Two magnet-and-core units sit on one stepper motor shaft, with unlike poles facing each other. I need the separator that holds them 1 mm apart, so that little flux crosses from one to the other.

About the shaft axis: the shaft's core seat is 5.06 mm in diameter, and the separator has to drop over it freely. The core faces on both sides are flat and 25.9 mm across their teeth. The separator must stay inside the teeth, clear of the 0.08 mm air gap. Five assembly pins of just under 1.5 mm pass through on a 5 mm radius, 72 degrees apart. It turns with the rotor at up to 600 rpm and gets as warm as the winding, about 95 °C. One per motor, 100,000 a year.

A plain washer does this, provided it is not magnetic. I take 1 mm aluminium 5052-H32: it keeps its thickness at 95 °C, and a compound die makes outline, bore and holes in one stroke.

The 21.5 mm outside supports the cores over most of their face and stays 2.2 mm inside the rotor's rim, well below the teeth.

The 5.3 mm bore leaves 0.12 mm all round the shaft seat, so it drops on by hand. The five pin holes are 1.6 mm, a little over the pins, because the cores need the pins' accuracy and this disc does not. Between bore and holes 1.55 mm of metal remains, more than the sheet's thickness, which suits blanking.

The part in build123d (millimetres):

```python
"""Rotor disc."""

from math import cos, radians, sin
from build123d import *

INDEX_PINS = 5
INDEX_R = 5
MAGNET_D = 21.5
DISC_H, DISC_BORE, DISC_HOLE_D = 1, 5.3, 1.6  # non-magnetic gap between the two pairs of cores


def turned(point, angle):
    c, s = cos(radians(angle)), sin(radians(angle))
    return (point[0] * c - point[1] * s, point[0] * s + point[1] * c)


INDEX_POINTS = [turned((INDEX_R, 0), 360 / INDEX_PINS * k) for k in range(INDEX_PINS)]  # evenly spaced, so that any hole may take any pin


def ring(outside, bore, height, edge=0.0):
    with BuildPart() as part:
        with BuildSketch():
            Circle(outside / 2)
            Circle(bore / 2, mode=Mode.SUBTRACT)
        extrude(amount=height)
        if edge:
            chamfer(part.edges().filter_by(GeomType.CIRCLE), edge)
    return part.part


with BuildPart() as disc:
    add(ring(MAGNET_D, DISC_BORE, DISC_H))
    with Locations(*INDEX_POINTS):
        Hole(DISC_HOLE_D / 2)

result = disc.part
```
